- Ground plate of a tabletop excavator arm; lies on a desk, within 300 x 160 mm. 5,000 a year.
- Datum: swing axis; x to the rear, y across.
- A 60 mm turntable on a 48 mm washer turns on top, held by an M3 screw from below at (0, 0).
- Two pegs under it, 5 x 3 mm, centred 11.75 mm either side of the axis, reach 2 mm below the plate's top. The plate stops them at -40 and +25 degrees; up to 48 N on one peg.
- Slew cylinder's swivel: M3 screw from below at (53.5, -49).
- A screw head above (0, -34) needs a screwdriver from below.
- Control rack: tabs 10 x 3 mm, lengthwise across at (190, ±35) and (203.9, ±35), lengthwise along x at (198.5, ±65.5).
- Four syringe flanges, 2.2 mm thick, at x = 206.5, y = ±17.5 and ±52.5, dip 2 mm into the plate, 17.5 mm wide there. They slide in from the rear.
- Water spills.

This is one flat plate full of slots, so I laser-cut it from 3 mm plywood and drill the two countersinks in a jig. Their 6.8 mm mouths sink the M3 heads, and the plate lies flat on the desk.

It measures 250 x 140 mm with R8 corners. The front edge is 38 mm ahead of the axis, 8 mm beyond the turntable. The width leaves 3 mm outside the rack's end plates.

The pegs run in two curved slots with 0.5 mm of play, and the slots' ends are the swing stops. The pegs' tips are eased, so 48 N on a 3 x 1.5 mm contact gives 11 MPa. The tab slots are 0.15 mm oversize for glue. The flange slots are 18.5 mm wide and open at the rear edge, so the syringes slide in. A 6 mm hole at (0, -34) passes the screwdriver.

Bare plywood swells and warps where water spills, from its cut edges first, and the plate as drawn has no finish. It needs two thin coats of clear varnish on both faces and all edges, brushed on once the rack is glued in and before the turntable goes on. The glue in the tab slots must be water-resistant white glue (D3).

The part in FreeCAD (millimetres):

```python
"""Base."""

import FreeCAD as App
import Part
from FreeCAD import Vector
from math import cos, hypot, radians, sin

T = 3
TAB_PLAY = 0.15  # a slot is this much over its tab, and white glue fills it
FLANGE_PLAY = 0.3  # half of it lies ahead of a syringe's flange in its slot
SIDE_PLAY = 0.25
PIN_HOLE = 3.2
SINK_D = 6.8  # takes the head of ISO 10642 M3
DRIVER_HOLE = 6

CONTROL_WIDTH = 19.5  # across the flange; 10 ml, the slim three-piece pattern
FLANGE_T = 2.2
BASE_L, BASE_W, BASE_R, BASE_FRONT = 250, 140, 8, -38
BASE_REAR = BASE_FRONT + BASE_L
RACK_INSIDE = 128
LID_L = 27
RACK_X = BASE_REAR - LID_L / 2
RACK_TAB = 10
CONTROL_PITCH = 35
CONTROL_YS = [(k - 1.5) * CONTROL_PITCH for k in range(4)]
CONTROL_X = BASE_REAR - 5.5  # the flanges
WALL_XS = (RACK_X - 8.5, CONTROL_X - (FLANGE_T + T) / 2)  # the flanges seat on the rear wall
WING_SLOT = CONTROL_WIDTH - 1  # takes the rounded tip of a flange's wing
END_Y = (RACK_INSIDE + T) / 2
THRUST_D = 48
CRANK = 34
PEG_W = 5
PEG_PLAY = 0.5
CRADLE_IN = 7
INNER_IN = CRADLE_IN + T + SIDE_PLAY  # from the swing axis to a peg's inner face
HOLDER_AT = (53.5, -49)
RANGES = {"slew": (-40, 25), "boom": (-70, 2), "stick": (-35, 38), "bucket": (-12, 73.5)}


def polar(length, angle):
    return Vector(length * cos(radians(angle)), length * sin(radians(angle)), 0)


def mortise(along, across=T, rotation=0, play=TAB_PLAY):
    """The slot that takes a tab."""
    length, width = along + play, across + play
    slot = Part.makeBox(length, width, T, Vector(-length / 2, -width / 2, 0))
    slot.rotate(Vector(0, 0, 0), Vector(0, 0, 1), rotation)
    return slot


def peg_track():
    """The curved slot in which a peg runs; its ends stop the slew."""
    low, high = RANGES["slew"]
    ring = Part.makeCylinder(hypot(INNER_IN + T, PEG_W / 2) + PEG_PLAY, T)
    ring = ring.cut(Part.makeCylinder(INNER_IN - PEG_PLAY, T))
    right, left = polar(PEG_W / 2, low), polar(-PEG_W / 2, high)
    outline = Part.makePolygon([right, right + polar(THRUST_D, 90 + low), left + polar(THRUST_D, 90 + high), left, right])
    return ring.common(Part.Face(outline).extrude(Vector(0, 0, T)))


base = Part.makeBox(BASE_L, BASE_W, T, Vector(BASE_FRONT, -BASE_W / 2, 0))
base = base.makeFillet(BASE_R, [e for e in base.Edges if e.BoundBox.ZLength > T / 2])

cuts = []
for y in (-END_Y, END_Y):
    cuts.append(mortise(RACK_TAB).translated(Vector(RACK_X, y, 0)))

slot_l = 2 * (BASE_REAR - CONTROL_X) + FLANGE_T + FLANGE_PLAY
for y in CONTROL_YS:  # the flanges slide in from behind
    cuts.append(Part.makeBox(slot_l, WING_SLOT, T, Vector(BASE_REAR - slot_l / 2, y - WING_SLOT / 2, 0)))

for x in WALL_XS:
    for y in (-CONTROL_PITCH, CONTROL_PITCH):
        cuts.append(mortise(RACK_TAB, rotation=90).translated(Vector(x, y, 0)))

for angle in (0, 180):
    track = peg_track()
    track.rotate(Vector(0, 0, 0), Vector(0, 0, 1), angle)
    cuts.append(track)

cuts.append(Part.makeCylinder(DRIVER_HOLE / 2, T, Vector(0, -CRANK, 0)))  # a screwdriver reaches the screw head above

for x, y in ((0, 0), HOLDER_AT):
    cuts.append(Part.makeCylinder(PIN_HOLE / 2, T, Vector(x, y, 0)))
    cuts.append(Part.makeCone(SINK_D / 2, PIN_HOLE / 2, (SINK_D - PIN_HOLE) / 2, Vector(x, y, 0)))

for tool in cuts:
    base = base.cut(tool)

result = base.removeSplitter()
Part.show(result)
```
